- Keeps loose signal leads off a turning nut at a motor's rear, and carries a small circuit board above it.
- Datum: a flat metal face square to the shaft, in mm above it.
- Turning parts: nut 28 across, shaft end at 22.3, 4,500 rpm.
- Resolver: winding 44 across, up to 11. Its three clamp screws sit on a 60.4 circle at 0°, 120° and 240°, with washers 12 across and heads up to 5.8. A 2.4 lead leaves over one of them at 8.3.
- Fixing: three M3 threads on an 80 circle, at 60°, 180° and 300°.
- Board: 50 square, underside at 36, held by three 2.9 tapping screws on a 38 circle at the same angles.
- Surrounding cover: radius 51.
- About 100 °C, near live parts; 2,000 a year.

Shield and board carrier make one moulding. Glass-filled, flame-retardant PA6 stands the heat and takes tapping screws.

It is a cup with 2 mm walls and an 8° cone, so it leaves the mould easily. It is 27 high; the ceiling at 25 clears the shaft end by 2.7. Three posts, 9 high, bring the board to 36. Their 2.3 holes take the tapping screws directly, with about 2 of plastic round each.

The cup's rim, 60 across, would land on the resolver's clamp screws. Three notches, 14 wide and 11 high, go over them, and the resolver's lead leaves through one.

Ears between the notches take the M3 screws. They reach radius 46, inside the cover. All notches are open at the rim, so the mould needs no slides.

The model, in build123d:

```python
"""Resolver guard."""

from math import cos, radians, sin, tan
from build123d import *

DRAFT = 2                      # degrees, on ears and posts; the notches have twice this
DIE_R = 0.6
GUARD_D, GUARD_H, GUARD_WALL, GUARD_CONE = 60, 27, 2, 8
GUARD_PCD = 80
GUARD_EAR_W = 12
GUARD_EAR_T = 2.5
GUARD_NOTCH_W, GUARD_NOTCH_H = 14, 11
POST_PCD, POST_D, POST_H, POST_HOLE = 38, 6.5, 9, 2.3


def polar(radius, count, start=0):
    return [(radius * cos(radians(start + i * 360 / count)), radius * sin(radians(start + i * 360 / count))) for i in range(count)]


GUARD_SCREWS = polar(GUARD_PCD / 2, 3, 60)
POSTS = polar(POST_PCD / 2, 3, 60)


def outline(points, plane=Plane.XY):
    """A face through (a, b) points; a third number breaks that corner: a chamfer if positive, a radius if negative."""
    with BuildSketch(plane) as sketch:
        with BuildLine():
            Polyline([p[:2] for p in points], close=True)
        make_face()
        for a, b, size in (p for p in points if len(p) == 3):
            corner = sketch.vertices().sort_by_distance((a, b, 0))[0]
            chamfer(corner, size) if size > 0 else fillet(corner, -size)
    return sketch.sketch


def roots(part, height):
    """The edges at which bosses rise from the level face at this height."""
    level = part.faces().filter_by(Plane.XY).filter_by_position(Axis.Z, height - 0.01, height + 0.01)
    return [edge for face in level for wire in face.inner_wires() for edge in wire.edges()]


def lean(height, angle=DRAFT):
    return height * tan(radians(angle))


def guard_outside():
    """The guard before it is hollowed: a cone, three ears and three posts for the board."""
    with BuildPart() as guard:
        revolve(outline([(0, 0), (GUARD_D / 2, 0), (GUARD_D / 2 - lean(GUARD_H, GUARD_CONE), GUARD_H, -GUARD_WALL - 1), (0, GUARD_H)], Plane.YZ), Axis.Z)
        with BuildSketch():
            with PolarLocations(GUARD_PCD / 2 - GUARD_EAR_W / 2, 3, 60):
                RectangleRounded(2 * GUARD_EAR_W, GUARD_EAR_W, GUARD_EAR_W / 3)
        extrude(amount=GUARD_EAR_T, taper=DRAFT)
        with BuildSketch(Plane.XY.offset(GUARD_H)):
            with Locations(POSTS):
                Circle(POST_D / 2)
        extrude(amount=POST_H, taper=DRAFT)
        ear_roots = guard.edges().filter_by(GeomType.CIRCLE).filter_by_position(Axis.Z, GUARD_EAR_T - 0.01, GUARD_EAR_T + 0.01).filter_by(lambda e: e.radius > GUARD_EAR_W)
        fillet([*ear_roots, *roots(guard, GUARD_H)], DIE_R)
    return guard.part


def guard_hollow():
    """The room for the resolver, and notches over its clamps, through one of which its leads leave."""
    r, top = GUARD_D / 2 - GUARD_WALL, GUARD_H - GUARD_WALL
    with BuildPart() as hollow:
        revolve(outline([(0, 0), (r, 0), (r - lean(top, GUARD_CONE), top, -1), (0, top)], Plane.YZ), Axis.Z)
        with BuildSketch():
            with PolarLocations(GUARD_D / 2, 3):
                Rectangle(GUARD_EAR_W, GUARD_NOTCH_W)
        extrude(amount=GUARD_NOTCH_H, taper=2 * DRAFT)
    return hollow.part


with BuildPart() as guard:
    add(guard_outside())
    add(guard_hollow(), mode=Mode.SUBTRACT)
    with Locations(GUARD_SCREWS):
        Hole(3.4 / 2)
    with BuildSketch(Plane.XY.offset(GUARD_H + POST_H)):
        with Locations(POSTS):
            Circle(POST_HOLE / 2)
    extrude(amount=-POST_H, taper=0.7, mode=Mode.SUBTRACT)

result = guard.part
```
